A wheel gearbox rides on its axle and would spin round it unless something holds it. Design the piece that does, for 10 a year. The gearbox peaks at 80 N m, in both directions, near a wet floor.

Take the axle's centre as datum. The gearbox face has four M6 threads on a 60 mm circle, at 45 degrees to the horizontal. A 35 mm sleeve turns in the middle. A frame rail runs fore and aft; its top is 33.3 below the axle and its side slot 53.3 below. The rail's side is 14 mm from the gearbox face. Cross bars level with the rail block everything below −33.3 to 68 mm either side of the axle. The rail ends 70 mm behind the axle but runs on ahead. The reaction goes into a rubber bush, 20 mm outside, bolted anywhere along the free slot. The axle must be able to shift slightly without straining the gearbox.

This is a torque arm: a flat plate from the gearbox to the bush. The rail is free only ahead of the axle, so I put the bush 130 mm forward and 53.3 down. That is a lever of 140.5 mm, and 80 N m becomes 570 N.

Laser-cut 6061-T6, 5 mm thick, fits the 14 mm gap with room for screw heads. The lower edge stays at −30, 3.3 mm above the cross bars, and drops only beyond them. The narrowest part of the arm is about 30 mm deep and 57 mm from the bush: 570 x 57 / 775 gives 42 MPa, low enough for a load that reverses.

A 38 mm hole clears the turning sleeve. The bush is pressed into a 20 mm eye with 8 mm of metal round it, and its rubber lets the axle move.

CAD program (OpenSCAD, mm):

```openscad
// Motor plate. The torque arm, drawn flat about the axle's centre: forward is -x, and up is +y.
// The names y and z below stand for the bush's place along the rail and its height.

$fn = 96;

PILLOW_H = 33.3;
GEARBOX_PCD = 60;
MOTOR_PLATE_T = 5;
BUSH_AT = [-130, -PILLOW_H - 20];
BUSH_D = 20;

eps = 0.01;

function on_circle(pcd, count = 4, start = 45) =
    [for (k = [0 : count - 1]) pcd / 2 * [cos(start + 360 * k / count), sin(start + 360 * k / count)]];

// Rounds the inner corners, then the outer ones.
module outline(points, radius) {
    offset(r = radius) offset(delta = -radius)
        offset(r = -radius) offset(delta = radius)
            polygon(points);
}

module holes(d, places) {
    for (p = places)
        translate([p[0], p[1], -eps])
            cylinder(h = MOTOR_PLATE_T + 2 * eps, d = d);
}

y = BUSH_AT[0];
z = BUSH_AT[1];
eye = BUSH_D / 2 + 8;

difference() {
    linear_extrude(height = MOTOR_PLATE_T)
        outline([
            [32, -30],
            [32, 32],
            [-32, 32],
            [y - eye, z + eye],
            [y - eye, z - eye],
            [y + eye, z - eye],
            [-78, -30]
        ], 8);

    holes(38, [[0, 0]]);
    holes(6.6, on_circle(GEARBOX_PCD));
    holes(BUSH_D, [BUSH_AT]);
}
```
